A solenoid in each breaker pole trips it on a short circuit. This part closes the magnetic path outside the coil, from the fixed core at the top to the plunger at the bottom.

Take the solenoid's vertical axis as datum. The coil tube is 7.8 mm thick and 16.6 mm long between its shoulders. Above it stands the core's 4 mm spigot, below it the tube's 6.9 mm neck. The 5 mm plunger slides in that neck and stays in it over its whole 3 mm stroke. The finished coil, already on the tube, has an outer radius of 7.3 mm.

The shell leaves 1.3 mm beyond each shoulder, 8.7 mm in front of the axis and 7.7 mm to each side. Behind, the two live strips at the coil's ends pass 7.45 mm from the axis; don't bridge them.

The coil carries 63 A continuously and should trip at roughly 380 to 500 A, still to be tested. Plan for 120,000 pieces a year.

The frame must carry flux and let go of the plunger afterwards, so it is of low-carbon steel, DC01. A progressive die forms it as a U, 12 mm wide and 1.2 mm thick, and it is zinc plated. The thickness leaves 0.1 mm to the shell at each end.

The legs stand 16.6 mm apart and hold the tube by its shoulders. Each leg has a fork that is open to the rear. With closed holes, the tube could not get in between the legs, because spigot and neck stand out at its ends. With forks, the frame slides over the finished coil from the front.

The upper fork is 4 mm wide for the spigot, the lower one 6.9 mm for the neck. There the flux crosses (6.9 - 5)/2 = 0.95 mm to the plunger all round the closed half of the fork.

The legs end 4.7 mm behind the axis. That leaves 2.75 mm to the live strips; a frame that touched both would bypass the coil.

CAD program (CadQuery, mm):

```python
"""Coil frame. Its lower fork takes the tube's neck with the plunger in it, its upper fork the core's spigot.

X points up and Y to the front. The solenoid's axis lies at Y = 33.7, Z = 0, and the tube's shoulders at X = -21 and X = -4.4.
"""

import cadquery as cq

COIL_Y = 33.7
FRAME_X, FRAME_Y, FRAME_T, FRAME_W = (-21, -4.4), (29, 41.1), 1.2, 12
TUBE_NECK = 6.9
SPIGOT_D = 4

bend, fork_l = 0.8, 12
low, high = FRAME_X[0] - FRAME_T / 2, FRAME_X[1] + FRAME_T / 2
inside_l, inside_h = FRAME_X[1] - FRAME_X[0], FRAME_Y[1] - FRAME_Y[0]

inside = (
    cq.Workplane("XY", origin=(FRAME_X[0], FRAME_Y[0], 0))
    .box(inside_l, inside_h, FRAME_W, centered=(False, False, True))
    .edges("|Z and >Y")
    .fillet(bend)
)
part = (
    cq.Workplane("XY", origin=(FRAME_X[0] - FRAME_T, FRAME_Y[0], 0))
    .box(inside_l + 2 * FRAME_T, inside_h + FRAME_T, FRAME_W, centered=(False, False, True))
    .edges("|Z and >Y")
    .fillet(bend + FRAME_T)
    .cut(inside)
)

for leg, fork in ((low, TUBE_NECK), (high, SPIGOT_D)):
    part = part.cut(
        cq.Workplane("YZ", origin=(leg, COIL_Y - fork_l / 2, 0))
        .slot2D(fork_l + fork, fork)
        .extrude(FRAME_T, both=True)
    )

result = part
```
